- Two per motor, 200,000 a year: one at each end of the stator, to keep the coils' ends off the iron and out of the bore.
- Datum: the stator's end face and axis; heights run outward.
- Stator: 25 mm bore; eight poles at 45°, 5.0 mm wide with their coating; slots reach an octagon 37.0 mm across flats; openings 1.6 mm.
- Coils: 0.63 mm wire, built 3.6 mm high over each pole, wound tight by a 1.2 mm needle through the openings.
- End cap: octagonal room 39.1 mm across flats at the stator, narrowing 3° a side, 6.2 mm deep, around a 25.8 mm hub.
- At one end a 0.8 mm board rests at 4.6 mm and needs locating.
- Two M2.5 screw tips reach 18.45 mm from the axis, 9.5 mm either side of centre, at height 3.7 mm.
- Up to about 90 °C.

Winding tension presses the wire onto this part, and it must insulate, so it is moulded in PA6 and parted at the face on the stator.

A 0.8 mm flange covers each pole's end. With 3.6 mm of coil on it the winding reaches 4.4 mm, just below the 4.6 mm rim that carries the board. The rim keeps the turns off the cap, and a cheek at each pole tip keeps them out of the bore. The 26.9 mm bore clears the cap's hub, and 1.8 mm gaps between the cheeks pass the needle.

Eight 1.3 mm posts stand in the corners. They guide the wire and locate the board. Below the flange they continue as 2.5 mm pegs in the slots' corners, so the plate cannot turn before winding.

The rim is cut down to 2 mm at its corners, clear of the screw tips. Walls taper 0.5° and pegs 2° for release.

CAD program (build123d, mm):

```python
"""Insulator. End plate that carries the coils' ends; its flange lies on the stack at z = 0."""

from build123d import *

POLES = 8
POLE_WIDTH = 4.6
POLE_ANGLE = 360 / POLES
YOKE_FLATS, SHOE_FLATS, SLOT_R = 37.4, 28, 0.5  # the shoes thicken from their tips toward the pole
LINING = 0.2  # the epoxy coat that insulates the slots fills this room between iron and coil
FLANGE, RIM_HEIGHT, RIM_FLATS, RIM_R, INSULATOR_DRAFT = 0.8, 4.6, 38.4, 2, 0.5
RIM_NOTCH, RIM_NOTCH_FLOOR = 4, 2
CHEEK_BORE, CHEEK_FLATS, CHEEK_OPENING = 26.9, 28.6, 1.8
POST_D, POST_CIRCLE, POST_HEIGHT, PEG_LENGTH, PEG_DRAFT = 1.3, 39, 5.7, 2.5, 2
COIL_RADIUS = (YOKE_FLATS + SHOE_FLATS) / 4


def octagon(flats, turn=0):
    with BuildSketch() as outline:
        RegularPolygon(flats / 2, POLES, major_radius=False, rotation=POLE_ANGLE / 2 + turn)
    return outline.sketch


def slots(inset=0):
    """The eight winding slots, set in from the iron."""
    with BuildSketch() as outline:
        add(octagon(YOKE_FLATS - 2 * inset))
        add(octagon(SHOE_FLATS + 2 * inset, POLE_ANGLE / 2), mode=Mode.SUBTRACT)
        with PolarLocations(COIL_RADIUS, POLES):
            Rectangle(YOKE_FLATS - SHOE_FLATS, POLE_WIDTH + 2 * inset, mode=Mode.SUBTRACT)
        fillet(outline.vertices(), SLOT_R - inset)
    return outline.sketch


def trough_floor():
    """The ring in which the coils' ends lie: the lined slots, joined across the poles."""
    with BuildSketch() as cheeks:
        add(octagon(SHOE_FLATS + 2 * LINING, POLE_ANGLE / 2))
        add(octagon(CHEEK_FLATS), mode=Mode.INTERSECT)
    with BuildSketch() as outline:
        add(octagon(YOKE_FLATS - 2 * LINING))
        fillet(outline.vertices(), SLOT_R - LINING)
        add(cheeks.sketch, mode=Mode.SUBTRACT)
    return outline.sketch


def slot_openings(width):
    """The gaps between the pole shoes, which pass the winding needle."""
    with BuildSketch() as outline:
        with PolarLocations(SHOE_FLATS / 2, POLES, POLE_ANGLE / 2):
            Rectangle(2 * COIL_RADIUS - SHOE_FLATS, width)
    return outline.sketch


with BuildSketch() as posts:
    with PolarLocations(POST_CIRCLE / 2, POLES, POLE_ANGLE / 2):
        Circle(POST_D / 2)
with BuildSketch() as outline:
    add(octagon(RIM_FLATS))
    fillet(outline.vertices(), RIM_R)
with BuildPart() as insulator:
    extrude(outline.sketch, RIM_HEIGHT, taper=INSULATOR_DRAFT)
    # The trough for the coils' ends leaves a rim outside and a cheek at each pole tip
    with BuildPart(mode=Mode.SUBTRACT) as trough:
        with BuildSketch(Plane.XY.offset(FLANGE)):
            add(trough_floor())
        extrude(amount=RIM_HEIGHT)
        draft(trough.faces().filter_by(Axis.Z, reverse=True), Plane.XY.offset(FLANGE), -INSULATOR_DRAFT)
    with BuildPart(mode=Mode.SUBTRACT) as bore:
        with BuildSketch():
            Circle(CHEEK_BORE / 2)
            add(slot_openings(CHEEK_OPENING))
        extrude(amount=RIM_HEIGHT)
        draft(bore.faces().filter_by(Axis.Z, reverse=True), Plane.XY, -INSULATOR_DRAFT)
    extrude(slots(LINING), FLANGE, mode=Mode.SUBTRACT)
    # The rim is cut down at its corners, clear of the cover screws' tips
    with BuildSketch(Plane.XY.offset(RIM_HEIGHT)), PolarLocations(POST_CIRCLE / 2, POLES, POLE_ANGLE / 2):
        Rectangle(RIM_NOTCH, RIM_NOTCH)
    extrude(amount=RIM_NOTCH_FLOOR - RIM_HEIGHT, taper=PEG_DRAFT, mode=Mode.SUBTRACT)
    # A post in each corner guides the wire and locates the board; its foot is a peg in the lined slot
    extrude(posts.sketch, POST_HEIGHT, taper=INSULATOR_DRAFT)
    with BuildSketch(Plane.YX):
        add(posts.sketch)
        add(octagon(YOKE_FLATS - 2 * LINING), mode=Mode.INTERSECT)
    extrude(amount=PEG_LENGTH, taper=PEG_DRAFT)

result = insulator.part
```
